Knee axle of a walking load frame. It turns with the shank in the thigh's fork at every step; the knee folds up to 120°.

Datum: the middle of the fork, on the knee axis.

- Fork: 25 mm wide over its ears. Each ear holds a dry PTFE-lined bush 10 × 12 × 7 whose flange, 18 mm across and 1 mm thick, lies on the ear's outside.
- Shank tongue: 12 mm thick, centred, with a 10 mm hole. An M4 set screw comes in from behind at the datum and must keep the pin from turning in the tongue.
- Outer end: a cap with an M5 stud, 8 mm long, screws in and runs on that bush's flange.
- Inner end: a round recess of 19 mm surrounds the flange.
- Sideways play of the joint: about 0.1 mm.
- Load: 690 N across the pin, plus 34 N·m that rocks it in the fork.
- Rain and mud, no grease.
- 400 a year.

The rocking moment sets the load. With the bushes' middles 20 mm apart, one of them sees 34 / 0.020 + 690 / 2, about 2.05 kN. It acts 4 mm outside the tongue, so the pin bends with 8 N·m. Round the M5 thread that is about 90 MPa, easy for 42CrMo4 bought quenched and tempered. Nickel plating keeps the running surface from rusting.

The journal is turned to 9.97 mm. From head to end it measures 27.1 mm, which is the fork, two flanges and 0.1 mm of play, so the cap can be tightened without clamping the knee. The 16 mm head, 1.5 mm thick, runs on the inner flange.

Halfway along, a flat 4.2 mm wide and 0.7 mm deep takes the set screw. The head's screwdriver slot lies in line with the flat's normal, so the fitter can turn the flat to the screw without seeing it. The slot looks the same half a turn round, so before the cap goes on the fitter runs the set screw in till it touches, backs it off a quarter turn and tries the pin: on the flat it only rocks, on the wrong side it turns freely and must go half a turn further. The thread is 10 mm deep, and its 4.2 mm bore runs on to 23 mm.

CAD program (FreeCAD, mm):

```python
"""Pivot pin. The origin is on the axis at the head's underside, and Z points out through the head.

The middle of the fork lies at z = -13.55. The flat faces +X, which is rearward once fitted.
"""

import math
import FreeCAD as App
import Part
from FreeCAD import Vector

PIN_D = 10
PIN_PLAY = 0.03
PIN_HEAD = (16, 1.5)
PIN_SLOT = (1.2, 0.8)
PIN_FLAT = (4.2, 0.7)
FLANGE_T = 1
END_PLAY = 0.1
LEAD = 0.4
STEM_LEAD = 0.5
KNEE_FORK = 25


def tan(angle):
    return math.tan(math.radians(angle))


def turned(section):
    points = [Vector(x, 0, z) for x, z in section]
    half = Part.Face(Part.makePolygon(points + points[:1]))
    return half.revolve(Vector(0, 0, 0), Vector(0, 0, 1), 360)


PIN_LENGTH, PIN_THREAD, PIN_BORE = KNEE_FORK + 2 * FLANGE_T + END_PLAY, 10, (4.2, 23)
PIN_FLAT_X = (PIN_D - PIN_PLAY) / 2 - PIN_FLAT[1]

r, (head, t), hole, floor = (PIN_D - PIN_PLAY) / 2, PIN_HEAD, PIN_BORE[0] / 2, PIN_BORE[1] - PIN_LENGTH
pin = turned([(0, floor + hole / tan(59)), (hole, floor), (hole, PIN_THREAD - PIN_LENGTH), (2.5, PIN_THREAD - PIN_LENGTH), (2.5, -PIN_LENGTH),  # M5
              (r - STEM_LEAD, -PIN_LENGTH), (r, STEM_LEAD - PIN_LENGTH), (r, 0), (head / 2, 0), (head / 2, t - LEAD), (head / 2 - LEAD, t), (0, t)])

# a screwdriver turns the flat toward its set screw
slot = Part.makeBox(2 * head, PIN_SLOT[0], 2 * PIN_SLOT[1], Vector(-head, -PIN_SLOT[0] / 2, t - PIN_SLOT[1]))
flat = Part.makeBox(PIN_D, PIN_D, PIN_FLAT[0], Vector(PIN_FLAT_X, -PIN_D / 2, -PIN_LENGTH / 2 - PIN_FLAT[0] / 2))

result = pin.cut(slot).cut(flat).removeSplitter()
Part.show(result)
```
